- The moving half of a concealed hinge. Four of them carry a 12 kg door, which must open past square and then stop.
- Datum: the upright pin's axis, door shut. Inward is toward the door.
- Pin: 5 mm. The fixed knuckles leave a space 100.6 mm tall.
- Door: its back is 6.5 mm forward of the axis, its edge 14.5 mm inward.
- Frame: 2.5 mm sheet between door and pin, edge 12 mm inward, back 6.5 mm forward. The leaf has to reach round this edge.
- Barrier: a window 102 mm tall, from 25 mm inward to 5.6 mm outward. Inward of it, 3.2 mm is free behind the door. A wall stands 31 mm inward.
- The leaf should fill the window, so that no 12 mm finger passes.
- Load: 8.1 N·m each when the open door is forced against its stop.
- 12,000 a year. Door and frame are painted with the hinges in place.

The leaf has to hook round the frame's edge, so it is a U with a foot on the door and a knuckle on the pin. I make it from 2.5 mm DC01 in a progressive die, with all bends parallel.

As the door turns, the frame's front corner travels inside the U at 15.0 mm from the pin. The door-side arm's inner face is at 16.25 mm, so 1.25 mm is clear. At 96 degrees the knuckle-side arm lands on the frame and stops the door, with the corner still 1.8 mm short of the U's bottom.

The stop load bends a section 100 x 2.5 mm: 8.1 N·m on 104 mm³ is 78 MPa, against a yield of about 200. The 100 mm width also fills the window, leaving 1 mm at each end.

The foot runs 32 mm along the door for spot welds and fits the 3.2 mm space. The knuckle curls through 285 degrees to a 5.3 mm bore, 0.3 mm over the pin, so that paint does not seize it.

The part in OpenSCAD (millimetres):

```openscad
// Cranked leaf.

$fn = 96;

BEND_R = 2;  // inside every bend
RABBET_T = 1.5;
LEAF_T = 2.5;
PIN_D = 5;
PIN_PLAY = 0.3;
CRANK_W = 100;
CURL = 285;
CRANK_REACH = 17.5;
CRANK_DEPTH = 16;
CRANK_FOOT = 32;
CRANK_R = (PIN_D + PIN_PLAY + LEAF_T) / 2;
PIN_BACK = RABBET_T + LEAF_T + PIN_D / 2;
CRANK_PATH = [
    [-CRANK_REACH - CRANK_FOOT, LEAF_T / 2 - PIN_BACK],
    [-CRANK_REACH, LEAF_T / 2 - PIN_BACK],
    [-CRANK_REACH, CRANK_DEPTH],
    [-CRANK_R, CRANK_DEPTH],
    [-CRANK_R, 0]
];

function heading(p, q) = atan2(q.y - p.y, q.x - p.x);

function arc(centre, r, start, sweep) =
    let (n = ceil($fn * abs(sweep) / 360))
    [for (i = [0:n]) centre + r * [cos(start + sweep * i / n), sin(start + sweep * i / n)]];

// The bend at q on the way from p to t, shifted to the left by side.
function bend(p, q, t, r, side) =
    let (
        h = heading(p, q),
        turn = (heading(q, t) - h + 540) % 360 - 180,
        d = sign(turn),
        centre = q - r * tan(abs(turn) / 2) * [cos(h), sin(h)] + d * r * [-sin(h), cos(h)]
    )
    arc(centre, r - d * side, h - 90 * d, turn);

// One face of the sheet, from the start of the path to the end of the curl.
function sheet_side(path, r, curl, side) =
    let (
        h = heading(path[0], path[1]),
        end = path[len(path) - 1]
    )
    [
        path[0] + side * [-sin(h), cos(h)],
        for (i = [1:len(path) - 2]) each bend(path[i - 1], path[i], path[i + 1], r, side),
        each arc([0, 0], norm(end) - side, atan2(end.y, end.x), curl)
    ];

// A sheet bent along a path; its end curls round the origin.
module bent_section(path, thickness, curl) {
    r = BEND_R + thickness / 2;
    left = sheet_side(path, r, curl, thickness / 2);
    right = sheet_side(path, r, curl, -thickness / 2);
    polygon(concat(left, [for (i = [len(right) - 1:-1:0]) right[i]]));
}

module leaf() {
    linear_extrude(height = CRANK_W, center = true)
        bent_section(CRANK_PATH, LEAF_T, CURL);
}

leaf();
```
